Under the battery bay of a pallet truck, four upright cheeks carry the forks and the pins of the lift levers. If a 2,000 kg load sits 50 mm off centre, one fork sinks against the other unless something ties the cheeks across; that is this part's job. With the lever pins' axis as zero, the cheeks' front edges are upright and 27 mm forward. The bay floor's underside is 262 mm up, and the bay's side walls are 652 mm apart. With the forks down, the levers reach 52 mm up in the zone just in front of the cheeks. One per truck, 150 a year.

An off-centre load of 19.6 kN x 50 mm puts about 1 kN m of twist into the bay. Separate cheeks resist that poorly, but deep plates set on edge across them resist it well. This plate supplies the missing front: with the floor above, the cheeks between and the wall behind, it forms a box from one side to the other. The box stays open below for the levers, so its front and back take the twist by bending on edge, not as a closed tube would.

It is a plain rectangle of S355, laser-cut, 652 mm wide, 191 mm high and 25 mm thick. The full width lets it be welded to both side walls as well as to all four cheeks and the floor.

Its top meets the floor. Its lower edge stops 71 mm above the pin axis, 19 mm clear of the levers when the forks are down, so the box is nearly as deep as the moving parts allow. It has no holes or cut-outs, which would weaken it in shear.

The part in FreeCAD (millimetres):

```python
"""Bay apron. Joins cheeks, floor and back wall to a box, open below, which carries a load that lies off centre from fork to fork.

x runs forward from the cheeks' front edges, y from the truck's middle, and z up from the ground with the forks raised 75; the lever pins' axis is then at x = -27, z = 169.
"""

import FreeCAD as App
import Part
from FreeCAD import Vector

THICK = 15
HEAVY = 25
BAY_Y = 341
BAY_WALL = THICK
BAY_FLOOR = 456
FLOOR_T = HEAVY
APRON_Z = 240
BAY_IN = BAY_Y - BAY_WALL
FLOOR_UNDER = BAY_FLOOR - FLOOR_T

result = Part.makeBox(HEAVY, 2 * BAY_IN, FLOOR_UNDER - APRON_Z, Vector(0, -BAY_IN, APRON_Z))
Part.show(result)
```
